Please design the gear wheel that a robot's head turns itself against. It is fixed to the upright neck spindle, and a servo in the head walks a pinion round it.

Datum: the top of the upper bearing's inner ring, z = 0.
- Spindle: 11.98 mm where the wheel slides on by hand, with a flat 5.5 mm from its axis, at the back, between z = 17 and 22. A circlip sits at z = 23.05.
- Pinion: 30 teeth, module 0.8, from z = 9 to 16, with its centre 28.2 mm from the spindle's. It comes down into mesh from above. The wheel must give 4:3.
- The hub round the bearing turns with the head. Its top is at z = 8, with a 16 mm hole.
- A 3 mm pin in the hub, at radius 11, rises to z = 11.5. It faces forward at mid-range. The head works 60° each way and must be stopped just beyond.

The drive stalls at 0.24 N m; visitors also twist the head against the stop.

The ratio asks for 40 teeth. At module 0.8 the two pitch radii add up to 28 mm, so the given centres leave 0.2 mm of play. The blank is turned from 6061 aluminium and the teeth are hobbed, 7 mm wide to match the pinion.

Below the teeth a 15 mm foot, 9 mm long, passes through the hub's hole and stands on the bearing's inner ring. Above them a 20 mm boss brings the height to 23 mm, just under the circlip. Its 4 mm wall gives an M3 set screw enough thread, at the height of the spindle's flat.

The stop needs nothing beyond the hub's pin. An arc slot, 3.4 mm wide and 3 mm deep, is milled in the underside at radius 11. Its centre line runs 62° each way, and the slot's play lets the pin go to 63°. That leaves 4 mm of metal above the slot.

The teeth have a 0.6 mm chamfer at their upper ends, where the pinion comes in.

CAD program (FreeCAD, mm):

```python
"""Fixed wheel."""

import math
import FreeCAD as App
import Part
from FreeCAD import Vector

SPINDLE_D = 12
SPINDLE_SHANK = 15
STOP_R = 11
STOP_SLOT, STOP_DEPTH, STOP_ARC = 3.4, 3, 62  # the pin meets the slot's ends at 63 degrees
MODULE = 0.8
WHEEL_TEETH = 40
GEAR_W = 7
BACKLASH = 0.1
WHEEL_FOOT, WHEEL_BOSS_D, WHEEL_BOSS_H, TOOTH_LEAD = 9, 20, 7, 0.6
WHEEL_H = WHEEL_FOOT + GEAR_W + WHEEL_BOSS_H
SET_SCREW_Z = WHEEL_H - WHEEL_BOSS_H / 2


def leg(hypotenuse, other):
    return math.sqrt(hypotenuse**2 - other**2)


def polar(r, angle, centre=(0, 0)):
    return Vector(centre[0] + r * math.cos(math.radians(angle)), centre[1] + r * math.sin(math.radians(angle)), 0)


def gear_outline(teeth):
    """Involute teeth of 20 degrees, the first on +x."""
    pitch = MODULE * teeth / 2
    base, root, tip = pitch * math.cos(math.radians(20)), pitch - 1.25 * MODULE, pitch + MODULE
    involute = lambda r: leg(max(r, base), base) / base - math.acos(base / max(r, base))
    half = lambda r: math.degrees((math.pi * MODULE / 2 - BACKLASH) / (2 * pitch) + involute(pitch) - involute(r))
    edges = []
    for k in range(teeth):
        mid = 360 * k / teeth
        rising, falling = ([polar(r, mid + way * half(r)) for r in (root, pitch, tip)] for way in (-1, 1))
        following = polar(root, mid + 360 / teeth - half(root))
        edges += [
            Part.Arc(*rising).toShape(),
            Part.Arc(rising[2], polar(tip, mid), falling[2]).toShape(),
            Part.Arc(*reversed(falling)).toShape(),
            Part.Arc(falling[0], polar(root, mid + 180 / teeth), following).toShape(),
        ]
    return Part.Face(Part.Wire(edges))


def tooth_lead(teeth, z, inward):
    """Half section of the chamfer on the teeth's ends at that height."""
    tip = MODULE * (teeth + 2) / 2
    corners = [
        Vector(tip - 2 * TOOTH_LEAD, 0, z - inward * TOOTH_LEAD),
        Vector(tip + TOOTH_LEAD, 0, z - inward * TOOTH_LEAD),
        Vector(tip + TOOTH_LEAD, 0, z + 2 * inward * TOOTH_LEAD),
    ]
    return Part.Face(Part.makePolygon(corners + corners[:1]))


def slot_arc(r, arc, width):
    """Slot with round ends along an arc about the origin, from -arc to arc degrees."""
    inner, outer = r - width / 2, r + width / 2
    start, end = polar(r, -arc), polar(r, arc)
    return Part.Face(Part.Wire([
        Part.Arc(polar(outer, -arc), polar(outer, 0), polar(outer, arc)).toShape(),
        Part.Arc(polar(outer, arc), polar(width / 2, arc + 90, end), polar(inner, arc)).toShape(),
        Part.Arc(polar(inner, arc), polar(inner, 0), polar(inner, -arc)).toShape(),
        Part.Arc(polar(inner, -arc), polar(width / 2, -arc - 90, start), polar(outer, -arc)).toShape(),
    ]))


wheel = Part.makeCylinder(SPINDLE_SHANK / 2, WHEEL_FOOT)  # bears on the upper inner ring
gear = gear_outline(WHEEL_TEETH).translated(Vector(0, 0, WHEEL_FOOT)).extrude(Vector(0, 0, GEAR_W))
lead = tooth_lead(WHEEL_TEETH, WHEEL_FOOT + GEAR_W, -1).revolve(Vector(0, 0, 0), Vector(0, 0, 1), 360)
gear = gear.cut(lead)
boss = Part.makeCylinder(WHEEL_BOSS_D / 2, WHEEL_BOSS_H, Vector(0, 0, WHEEL_H - WHEEL_BOSS_H))
wheel = wheel.fuse(gear).fuse(boss).removeSplitter()

# bore, countersunk at both ends
wheel = wheel.cut(Part.makeCylinder(SPINDLE_D / 2, WHEEL_H))
wheel = wheel.cut(Part.makeCone(SPINDLE_D / 2 + 0.3, SPINDLE_D / 2, 0.3))
wheel = wheel.cut(Part.makeCone(SPINDLE_D / 2, SPINDLE_D / 2 + 0.3, 0.3, Vector(0, 0, WHEEL_H - 0.3)))

track = slot_arc(STOP_R, STOP_ARC, STOP_SLOT).translated(Vector(0, 0, WHEEL_FOOT))
wheel = wheel.cut(track.extrude(Vector(0, 0, STOP_DEPTH)))
wheel = wheel.cut(Part.makeCylinder(1.5, WHEEL_BOSS_D, Vector(0, 0, SET_SCREW_Z), Vector(-1, 0, 0)))  # M3

result = wheel.removeSplitter()
Part.show(result)
```
